- Upper half of a lamp socket's switch housing, 250 V, warm; 500,000 a year.
- Datum: the joint with the lower half, z = 0, up positive. Angles from the chain outlet.
- A chain pulley, 19 mm across and up to z = 2.85, turns on a 3 mm post. Its hub reaches 6.15.
- The pulley has a lug at radius 7.7, 2.7 mm wide, top at 6.65, spanning 30° between its end centres. This part must stop it after 115°, starting from 198°; a careless pull puts 94 N on it.
- A return spring, 9.2 mm across, sits round the post up to z = 9.35. Its upper leg, 5.5 mm long, needs an anchor.
- The chain, with 3 mm balls, leaves at z = 0 through a guide bracket that the two halves hold between them. The bracket is 9 mm high, centred on the joint. Its legs, 6.8 mm wide, reach from 17.2 in to 11.6 mm from the axis, and end in ears 9 mm wide and 1.4 mm long.
- Terminal plates, 7.6 mm wide, stand at 60° and 150°, with screws at z = 5.5.
- A liner presses on the top at 11.1, outside 27.4 mm diameter.
- The casing offers a slot 3.4 mm wide at 104° to take the bulb's torque.
- Two 2.2 x 13 mm screws join the halves at radius 12.8.

This half guides, stops and insulates, close to a hot bulb. I compression-mould it in phenolic, with all rooms opening at the joint.

The rooms are stepped: 20 mm across for the pulley up to 4.7, then 9.7 mm for the spring up to 9.6, which leaves a 1.5 mm roof. A boss inside the coil holds the post's upper end. A narrow slot beside the coil anchors the spring's leg.

The stop is an arc slot above the pulley, 3.2 mm wide for the 2.7 mm lug. Its ends set the 115° swing. The lug enters by 1.95 mm, so 94 N bears with about 18 MPa. The same slot holds the pulley wound while the switch is built.

A key 3.2 mm wide and 5.6 mm high takes the bulb's torque to the casing. Recesses 8 mm wide steady the terminal plates when their screws are tightened. The body screws seat at 6.2, below the top face.

The part in FreeCAD (millimetres):

```python
"""Upper block."""

import FreeCAD as App
import Part
from FreeCAD import Vector
from math import acos, atan2, cos, degrees, radians, sin, sqrt, tan

WIDE_R = 17.1
KEY_AT, KEY_W, KEY_H = 104, 3.2, 5.6  # the upper block's key in a slot of the shell takes the bulb's torque
BRACKET_X = 17.2
BRACKET_W = 6.8
BRACKET_H = 9
BRACKET_LEG = 5.6
EAR_L = 1.4
EAR_W = 9
KINK_X = 14.7
CHANNEL = 3.8
DRAFT, PIN_DRAFT, PLAY = 1, 0.6, 0.2
BLOCK_R = 15.45
UPPER_H = 11.1
CHAMBER_R = 10
SPRING_ROOM_R = 4.85
CEILING = 4.7
ROOF = 9.6
LIVE, NEUTRAL, RECESS_W = 60, 150, 8
SCREW_R = 12.8
SCREW_AT = 115
SCREW_SEAT = 6.2
SCREW_D = 2.2
POST_HOLE = 3.1
HUB_R = 3.3
SWING = 115
PULLEY_AT = 198
PITCH_R = 8
PULLEY_H = 5.7
HUB_H = 3.3
STOP_R = 7.7
STOP_D = 2.7
STOP_ARC = 30
STOP_H = 3.8
STOP_PLAY = 0.25
WIRE = 0.8
COIL_R = 4.2
TOP_LEG = 5.5
PLATE_T = 0.8
PLATE_X = 11.6
BINDING_Z = 5.5
BINDING_D = 3.5
BINDING_L = 5
LEAVE_AT = 360 - degrees(acos(PITCH_R / KINK_X))

ORIGIN = Vector(0, 0, 0)
UP, DOWN = Vector(0, 0, 1), Vector(0, 0, -1)


def polar(r, angle, z=0):
    return Vector(r * cos(radians(angle)), r * sin(radians(angle)), z)


def turned(shape, angle):
    return shape.rotated(ORIGIN, UP, angle)


def drafted_cone(r, height, draft, at=ORIGIN, direction=UP, angle=360):
    """Cone that narrows from radius r along direction; a negative draft widens it."""
    return Part.makeCone(r, r - height * tan(radians(draft)), height, at, direction, angle)


def drafted_box(x1, x2, y1, y2, height, draft, walls=(1, 1, 1, 1)):
    """Box on z = 0 that narrows upwards; walls tells which of x1, x2, y1, y2 have draft."""
    a, b, c, d = [wall * height * tan(radians(draft)) for wall in walls]
    wedge = Part.makeWedge(x1, 0, -y2, -y2 + d, x1 + a, x2, height, -y1, -y1 - c, x2 - b)
    return wedge.rotated(ORIGIN, Vector(1, 0, 0), 90)


def drafted_block(x, length, width, height, draft):
    """Box with draft all round, centred on (x, 0)."""
    return drafted_box(x - length / 2, x + length / 2, -width / 2, width / 2, height, draft)


def guide_seat():
    """Half of the chain's channel and of the T-slot for the bracket."""
    height = (BRACKET_H + PLAY) / 2
    # The T-slot is widest at the parting
    wider = PLAY + 2 * height * tan(radians(DRAFT))
    channel = turned(
        Part.makeBox(
            CHANNEL,
            sqrt(KINK_X**2 - PITCH_R**2),
            CHANNEL / 2,
            Vector(PITCH_R - CHANNEL / 2, 0, 0),
        ),
        LEAVE_AT,
    )
    ears = drafted_block(
        BRACKET_X - BRACKET_LEG + EAR_L / 2, EAR_L + wider, EAR_W + wider, height, DRAFT
    )
    leg = drafted_block(
        BRACKET_X - BRACKET_LEG / 2 + PLAY,
        BRACKET_LEG + wider - PLAY,
        BRACKET_W + wider,
        height,
        DRAFT,
    )
    return channel.fuse(ears).fuse(leg)


def recess():
    """Recess with rounded inner corners, open to the outside."""
    corner = 0.3
    inner = PLATE_X - PLATE_T
    outer = inner + 8
    half = RECESS_W / 2
    x, y = inner + corner, half - corner
    left, right = Vector(x, y, 0), Vector(x, -y, 0)
    body = drafted_box(x, outer, -half, half, UPPER_H, -DRAFT, (0, 0, 1, 1))
    end = drafted_box(inner, x, -y, y, UPPER_H, -DRAFT, (1, 0, 0, 0))
    left_corner = drafted_cone(corner, UPPER_H, -DRAFT, left, UP, 90).rotated(left, UP, 90)
    right_corner = drafted_cone(corner, UPPER_H, -DRAFT, right, UP, 90).rotated(right, UP, 180)
    return body.multiFuse([end, left_corner, right_corner])


def screw_slot():
    """Slot with a round inner end, open to the outside."""
    height = UPPER_H - SCREW_SEAT
    r = 4.4 / 2
    centre = Vector(SCREW_R, 0, 0)
    end = drafted_cone(r, height, -DRAFT, centre, UP, 180).rotated(centre, UP, 90)
    body = drafted_box(SCREW_R, SCREW_R + 4, -r, r, height, -DRAFT, (0, 0, 1, 1))
    return end.fuse(body).translated(Vector(0, 0, SCREW_SEAT))


def upper_outside():
    key = turned(drafted_block(WIDE_R - KEY_W / 2, KEY_W, KEY_W, KEY_H, PIN_DRAFT), KEY_AT)
    block = drafted_cone(BLOCK_R, UPPER_H, DRAFT).fuse(key)
    for angle in (LIVE, NEUTRAL):
        block = block.cut(turned(recess(), angle))
    for angle in (SCREW_AT, SCREW_AT + 180):
        block = block.cut(turned(screw_slot(), angle))
    return block


def make_spring_room():
    """Round room and leg slot, with draft that rounds the two edges where they meet."""
    height = ROOF - CEILING
    middle = COIL_R - 0.1
    x1, x2 = middle - (WIRE + 0.4) / 2, middle + (WIRE + 0.4) / 2
    y1 = -TOP_LEG / 2 - (TOP_LEG + 0.6) / 2
    # The slot's sides leave the circle here
    left = Vector(x1, -sqrt(SPRING_ROOM_R**2 - x1**2), 0)
    right = Vector(x2, -sqrt(SPRING_ROOM_R**2 - x2**2), 0)
    left_at = degrees(atan2(left.y, left.x))
    right_at = degrees(atan2(right.y, right.x))

    coil = turned(
        drafted_cone(SPRING_ROOM_R, height, DRAFT, ORIGIN, UP, 360 - (right_at - left_at)),
        right_at,
    )
    outline = Part.makePolygon(
        [ORIGIN, left, Vector(middle, left.y, 0), Vector(middle, right.y, 0), right, ORIGIN]
    )
    core = Part.Face(outline).extrude(Vector(0, 0, height))
    for edge in (left, right):
        core = core.cut(drafted_cone(0, height, -DRAFT, edge))
    side = drafted_box(middle, x2, left.y, right.y, height, DRAFT, (0, 1, 0, 0))
    leg = drafted_box(x1, x2, y1, left.y, height, DRAFT, (1, 1, 1, 0))
    room = coil.multiFuse([core, side, leg]).removeSplitter()
    return turned(room.translated(Vector(0, 0, CEILING)), NEUTRAL)


stop_play = degrees(STOP_PLAY / STOP_R)
boss_z = PULLEY_H / 2 + HUB_H + 0.1

chamber = drafted_cone(CHAMBER_R, CEILING, DRAFT)

# Room for the spring, and a slot for its upper leg
spring_room = make_spring_room()

hub = drafted_cone(HUB_R, ROOF - boss_z, DRAFT, Vector(0, 0, ROOF), DOWN)

# The ends of this arc stop the pulley
arc_start = PULLEY_AT + stop_play
arc_end = PULLEY_AT + SWING + STOP_ARC - stop_play
arc_middle = (arc_start + arc_end) / 2
half_w = STOP_D / 2 + STOP_PLAY
outer_start, outer_end = polar(STOP_R + half_w, arc_start), polar(STOP_R + half_w, arc_end)
inner_start, inner_end = polar(STOP_R - half_w, arc_start), polar(STOP_R - half_w, arc_end)
stop_arcs = [
    Part.Arc(outer_start, polar(STOP_R + half_w, arc_middle), outer_end),
    Part.Arc(outer_end, polar(STOP_R, arc_end) + polar(half_w, arc_end + 90), inner_end),
    Part.Arc(inner_end, polar(STOP_R - half_w, arc_middle), inner_start),
    Part.Arc(inner_start, polar(STOP_R, arc_start) + polar(half_w, arc_start - 90), outer_start),
]
stop_slot = (
    Part.Face(Part.Wire([arc.toShape() for arc in stop_arcs]))
    .extrude(Vector(0, 0, PULLEY_H / 2 + STOP_H + 0.3 - CEILING))
    .translated(Vector(0, 0, CEILING))
)

# Room for the terminals' collars and screws
terminal = drafted_block(
    PLATE_X,
    2 * (BINDING_L + 0.5),
    BINDING_D + PLATE_T + 0.6,
    BINDING_Z + (BINDING_D + PLATE_T) / 2 + PLAY,
    DRAFT,
)
terminals = [turned(terminal, angle) for angle in (LIVE, NEUTRAL)]

screw_holes = [
    drafted_cone(SCREW_D / 2 + 0.1, SCREW_SEAT, -PIN_DRAFT, polar(SCREW_R, angle, SCREW_SEAT), DOWN)
    for angle in (SCREW_AT, SCREW_AT + 180)
]
post_hole = drafted_cone(POST_HOLE / 2, ROOF - boss_z, -PIN_DRAFT, Vector(0, 0, ROOF), DOWN)

result = upper_outside().cut(chamber).cut(spring_room).fuse(hub).cut(stop_slot)
for tool in terminals + [guide_seat()] + screw_holes + [post_hole]:
    result = result.cut(tool)
result = result.removeSplitter()
Part.show(result)
```
